In an indexing fixture this lever does two jobs for one hand: pushed rearward it drives in a release rod by about 5 mm, and pressed down it turns the collar it sits in through 48 degrees. The collar holds it in a 9.2 mm slot, centred 38 mm above the spindle's axis, on a 5 mm pivot pin 7 mm beyond that axis; measured from the pivot toward the hand, a return spring 4.5 mm in diameter bears at 7 mm, 1 mm low, a 3 mm limit pin stands at 13.5 mm, and the rod, pushed through a hardened button with 6 mm head and 4 x 6 mm shank, lies at 32 mm. The axis is 101.6 mm above a machine table, which the lever must clear at the end of its stroke; it sees coolant, hand loads to 150 N, and a yearly need of 1,000.

A round bar suits the hand and a flat one suits the slot, so the lever is turned to 12 mm in C45 and milled to 9 mm thick at the pivot end. That leaves 0.2 mm in the slot. The flats end in 4 mm radii, which leave no sharp corner where the lever bends. It is blackened.

The limit pin works inside a 5.3 mm hole. Its 2.3 mm of freedom at 13.5 mm gives 9.8 degrees of rock, or 5.4 mm at the rod: the 5 mm wanted and a little free play.

The grip reaches 157 mm from the pivot. With the collar 48 degrees down, the rounded tip is then 14 mm above the table.

The button's shank has a blind hole, and its head sits 0.75 mm deep. The return spring's hole is 5.2 mm wide and stops 5 mm short of the front, which gives the spring a floor to push on.

CAD program (CadQuery, mm):

```python
"""Index lever. Drawn about its pivot, with the grip toward -y."""

from math import radians, tan
import cadquery as cq

TIGHT = 0.02
PIN_D = 10
ROD_D = 8
MODULE = 1
PINION_TEETH = 18
PITCH_R = MODULE * PINION_TEETH / 2
PINION_Y = MODULE - PIN_D / 2 - PITCH_R
ROD_Y = PINION_Y - PITCH_R + MODULE - ROD_D / 2
PIVOT_Y = 7
LEVER_D = 12
LEVER_L = 157
LEVER_T = 9
LEVER_FLAT_L = 42
LEVER_RUN_OUT = 4
LEVER_TAIL_R, LEVER_TIP_R = 4, 5
DOWEL_D = 5
PUSHER_D = 6
PUSHER_SHANK_D = 4
PUSHER_SHANK_L = 6
PUSHER_SEAT = 5.25
LIMIT_HOLE_D = 5.3
LIMIT_ARM = 13.5
RETURN_HOLE_D = 5.2
RETURN_DROP = 1
RETURN_FLOOR = -1


r = LEVER_D / 2
lever = (
    cq.Workplane("XY")
    .moveTo(0, r)
    .lineTo(r - LEVER_TAIL_R, r)
    .tangentArcPoint((r, r - LEVER_TAIL_R), relative=False)
    .lineTo(r, LEVER_TIP_R - LEVER_L)
    .tangentArcPoint((r - LEVER_TIP_R, -LEVER_L), relative=False)
    .lineTo(0, -LEVER_L)
    .close()
    .revolve(360, (0, 0, 0), (0, 1, 0))
)

flats = (
    cq.Workplane("YZ")
    .rarray(1, LEVER_T + 2 * LEVER_D, 1, 2)
    .rect(2 * LEVER_FLAT_L, 2 * LEVER_D)
    .extrude(r, both=True)
    .edges("|X")
    .fillet(LEVER_RUN_OUT)
)

dowel_hole = cq.Workplane("XY").circle((DOWEL_D + 0.03) / 2).extrude(LEVER_D, both=True)
limit_hole = cq.Workplane("XY").center(0, -LIMIT_ARM).circle(LIMIT_HOLE_D / 2).extrude(LEVER_D, both=True)

# The pusher's seat and its shank hole, which ends in the drill's point
seat_r = (PUSHER_D + 0.5) / 2
shank_r = (PUSHER_SHANK_D - TIGHT) / 2
shank_depth = PUSHER_SHANK_L + 1
pusher_hole = (
    cq.Workplane("XY", origin=(PUSHER_SEAT, ROD_Y - PIVOT_Y, 0))
    .polyline([
        (r, 0),
        (r, seat_r),
        (0, seat_r),
        (0, shank_r),
        (-shank_depth, shank_r),
        (-shank_depth - shank_r / tan(radians(70)), 0),
    ])
    .close()
    .revolve(360, (0, 0, 0), (1, 0, 0))
)

return_hole = (
    cq.Workplane("YZ", origin=(RETURN_FLOOR, -PIVOT_Y, -RETURN_DROP))
    .circle(RETURN_HOLE_D / 2)
    .extrude(LEVER_D)
)

result = lever.cut(flats).cut(dowel_hole).cut(limit_hole).cut(pusher_hole).cut(return_hole)
```
